Customers will put their own 3 kg instrument in our boat, and it needs something to be strapped to. Allow three times its weight for waves and handling. 40 a year; inside a closed hull, but damp.

Centre of the shelf is the datum, x fore and aft. It rests on four pillars, 10 mm across flats with M4 threads, at x ±75, y ±97. A sponge pad, 200 mm long and 150 mm wide, is glued on top. Two webbing straps, 25 mm wide and 1.2 mm thick, run across at x ±45, under the shelf and up over the load, close beside the pad. Power electronics sit below. The shelf must go in and out through a hatch opening 240 mm wide.

A flat plate does it: 2 mm aluminium 5052-H32, laser cut, 210 x 208 mm with 8 mm corners. That covers the pad and the pillars and leaves 16 mm a side in the hatch.

The load is 3 x 30 = 90 N. Taken at mid-span between pillar rows 194 mm apart, it gives 90 x 194/4 = 4,400 N mm. On 210 mm of 2 mm plate that is 31 MPa, with about 1.4 mm of sag. No folded edges are needed, so the plate stays flat and easy to lift out.

Four slots, 32 x 5 mm, lie at x ±45, y ±82. Their inner edges are 4.5 mm outside the pad, so the straps pull almost straight down on the load. The slots take the 25 mm webbing with room to thread it. The plate is tumbled after cutting, because a raw laser-cut edge can wear through the straps.

The pillar holes are 4.5 mm for M4.

The part in CadQuery (millimetres):

```python
"""Payload shelf."""

import cadquery as cq

CLEAR = {3: 3.4, 4: 4.5, 5: 5.5, 6: 6.6}
PAYLOAD_SHELF = (210, 208, 2)
PILLARS = [(x, y) for x in (-75, 75) for y in (-97, 97)]
PAYLOAD_STRAP_X, PAYLOAD_SLOT_Y, PAYLOAD_SLOT = (-45, 45), 82, (32, 5)

slots = [(x, side * PAYLOAD_SLOT_Y) for x in PAYLOAD_STRAP_X for side in (-1, 1)]

result = (
    cq.Workplane("XY")
    .box(*PAYLOAD_SHELF, centered=(True, True, False))
    .edges("|Z")
    .fillet(8)
    .faces(">Z")
    .workplane(origin=(0, 0, 0))
    .pushPoints(slots)
    .slot2D(*PAYLOAD_SLOT)
    .cutThruAll()
    .faces(">Z")
    .workplane(origin=(0, 0, 0))
    .pushPoints(PILLARS)
    .hole(CLEAR[4])
)
```
